- Magnet body of a spring-applied brake: its coil pulls a steel armature off a friction disc.
- Datum: pole face, z = 0; the rest lies behind it. Angles run from +x, with +y up.
- Armature: ring 49 to 100 mm, 0.15 mm ahead when the brake is on.
- Coil on a bobbin, 60.2 to 77.6 mm across and 15.5 long; two leads leave rearward at the top, in a 4.9 mm sleeve.
- Six springs, 7.5 mm across and 17 long when the brake is on, at radius 44.5, every 60 degrees from 0.
- Three M4 screws from the front enter 9.4 mm; three from behind enter 5.5 mm. Both sets are at radius 44.5, at 30, 150 and 270 degrees.
- Housing: recess 100.05 mm across and 2 deep, its floor at z = 21.
- A 47 mm bearing passes through the middle.
- A cable trough, 32.4 mm wide, crosses the top with its underside 41 mm above the axis.
- About 140 °C. 3,000 a year.

The body is the magnet's iron, so it is plain S235, turned from a slug, milled and zinc-plated.

A groove 60 to 78 mm across and 16 deep takes the bobbin. The inner pole, from the 48 mm bore out to 60, has a section of 1,018 mm². The 5 mm floor gives the flux π × 60 × 5 = 942 mm² at its narrowest, so neither chokes the other much. The bore clears the bearing by 0.5 mm a side.

The spring pockets are 8 mm wide and 16.85 deep: the springs' 17 mm less the 0.15 gap. The M4 threads run right through, so one hole serves a screw from each end.

The trough's notch leaves 2 mm of steel outside the coil groove. Only the last 6 mm is turned to 100 mm to fit the recess; the rest is 99.5 and enters freely. A 5 mm hole through the floor takes the leads and their sleeve.

CAD program (build123d, mm):

```python
"""Brake body."""

import math
from build123d import *

BRAKE_D = 100
BRAKE_BORE = 48
BRAKE_L = 21
DUCT_W = 32.4
DUCT_FLOOR = 41
DUCT_PLAY = 0.1
BRAKE_LAND, BRAKE_RELIEF_D = 6, 99.5  # only a land at the back fits the housing
COIL_GROOVE = (60, 78, 16)
BRAKE_PCD, SLEEVE_ANGLES = 89, (30, 150, 270)
SPRINGS = 6
SPRING_FITTED = 17
SPRING_POCKET_D = 8
LEAD_HOLE_D = 5
AIR_GAP = 0.15


def polar(r, angle):
    return r * math.cos(math.radians(angle)), r * math.sin(math.radians(angle))


SLEEVE_HOLES = [polar(BRAKE_PCD / 2, a) for a in SLEEVE_ANGLES]
SPRING_POCKETS = [polar(BRAKE_PCD / 2, 360 / SPRINGS * k) for k in range(SPRINGS)]
LEAD_HOLE = (0, (COIL_GROOVE[0] + COIL_GROOVE[1]) / 4)


def section(outline):
    """Half section for a revolve about z, from (diameter, z) or (diameter, z, corner radius)."""
    with BuildSketch(Plane.XZ) as half:
        Polygon(*[(p[0] / 2, p[1]) for p in outline], align=None)
        for d, z, r in (p for p in outline if len(p) == 3):
            fillet(half.vertices().sort_by_distance((d / 2, z, 0))[0], r)
    return half.sketch


def ring(outside, bore, z0, z1):
    return section([(bore, z0), (outside, z0), (outside, z1), (bore, z1)])


def discs(d, places):
    with BuildSketch() as flat:
        with Locations(*places):
            Circle(d / 2)
    return flat.sketch


def brake_outline(bore, clear=0.0):
    """A ring with a notch for the duct."""
    with BuildSketch() as outline:
        Circle(BRAKE_D / 2)
        with Locations((0, DUCT_FLOOR - clear)):
            Rectangle(DUCT_W + 2 * (DUCT_PLAY + clear), BRAKE_D, align=(Align.CENTER, Align.MIN), mode=Mode.SUBTRACT)
        Circle(bore / 2, mode=Mode.SUBTRACT)
    return outline.sketch


BRAKE_POLE_END = [(BRAKE_RELIEF_D - 1, 0), (BRAKE_RELIEF_D, 0.5), (BRAKE_RELIEF_D, BRAKE_L - BRAKE_LAND - 1), (BRAKE_D, BRAKE_L - BRAKE_LAND)]
BRAKE_BACK_END = [(BRAKE_D - 1, BRAKE_L), (BRAKE_D, BRAKE_L - 0.5)]
BRAKE_BORE_ENDS = [(BRAKE_BORE + 1, BRAKE_L), (BRAKE_BORE, BRAKE_L - 0.5), (BRAKE_BORE, 0.5), (BRAKE_BORE + 1, 0)]

with BuildPart() as body:
    revolve(section([*BRAKE_POLE_END, *BRAKE_BACK_END[::-1], *BRAKE_BORE_ENDS]), Axis.Z)
    extrude(brake_outline(BRAKE_BORE), amount=BRAKE_L, mode=Mode.INTERSECT)
    revolve(ring(COIL_GROOVE[1], COIL_GROOVE[0], 0, COIL_GROOVE[2]), Axis.Z, mode=Mode.SUBTRACT)
    extrude(discs(SPRING_POCKET_D, SPRING_POCKETS), amount=SPRING_FITTED - AIR_GAP, mode=Mode.SUBTRACT)
    with Locations(*SLEEVE_HOLES):
        Hole(4 / 2)  # M4 through: the counter plate's screws from the front, the housing's from behind
    with Locations(LEAD_HOLE):
        Hole(LEAD_HOLE_D / 2)

result = body.part
```
